A position switch has to tell when a breaker truck is fully in, by feeling a fixed round rod of 30 diameter that slides through the truck. Please design its carrier. Datum is the rod's axis and the back face of the truck's steel cross member, through which the rod passes at right angles. The switch lies flat, its back 12.5 below the axis. Its two M4 screws are 32 to the side of the axis, 68 and 88 behind the member. Its body is 31 wide and reaches 55 away from the rod beyond the screws. A sleeve of 38 diameter surrounds the rod as far as 60 behind the member. The plunger has only 4 of travel, so the distance to the rod matters. The load is just the switch's own push. 300 a year.

With so little plunger travel, the carrier should locate itself. It is a flat plate whose long edge is set against the sleeve before welding. At 12.5 below the axis the sleeve is √(19² - 12.5²) = 14.3 wide to that side. The edge stands 17.6 ahead of the screw line, at 14.4 from the axis, so 0.1 is left. The sleeve sets the distance only at the right height, as the edge meets its round flank: 1 lower lets the plate 0.9 nearer to the rod. So a block has to hold the plate's top 12.5 below the axis until it is tacked.

The plate is 98 x 47.6, laser-cut from 4 mm mild steel. One short edge is welded to the cross member; the screws' middle lies 78 from it, and the plate ends 10 past the farther screw. Behind the screw line it reaches 30, under just over half of the 55 that the switch's body reaches there.

Two M4 threads in the plate save nuts underneath. It is tumbled, and coated together with the truck.

CAD program (CadQuery, mm):

```python
"""Service switch plate.

The origin lies midway between the screws on the top face: 78 behind the member, 32 beside the rod's axis and 12.5 below it.
x points away from the member, y toward the rod, z up.
"""

import math
import cadquery as cq

PLATE_T = 4
TUBE_W = 40
TRUCK_Y = (335, 860)
SLIDE_D = 30
SLIDE_END = 455
SLIDE_SWITCH_Y = SLIDE_END - 2
SLEEVE_D = 38
SWITCH_SCREWS = [(-10, 0), (10, 0)]
SWITCH_AXIS, SWITCH_FREE, SWITCH_PRESS, SWITCH_PLATE = 12.5, 21, 4, (40, 14)  # the last: a plain plate's width, half of which is used here past the screws' middle, and its reach ahead of the screws, here replaced
SWITCH_PRESSED = SWITCH_FREE - SWITCH_PRESS


def switch_plate(back, ahead=SWITCH_PLATE[1], left=SWITCH_PLATE[0] / 2, right=SWITCH_PLATE[0] / 2):
    return (
        cq.Workplane("XY", origin=(-left, -back, -PLATE_T))
        .box(left + right, back + ahead, PLATE_T, centered=False)
        .faces(">Z")
        .workplane(origin=(0, 0, 0))
        .pushPoints(SWITCH_SCREWS)
        .hole(4)
    )


sleeve_side = math.sqrt((SLEEVE_D / 2) ** 2 - SWITCH_AXIS ** 2)

result = switch_plate(30, round(SLIDE_D / 2 + SWITCH_PRESSED - sleeve_side - 0.1, 1), left=SLIDE_SWITCH_Y - TRUCK_Y[0] - TUBE_W)
```
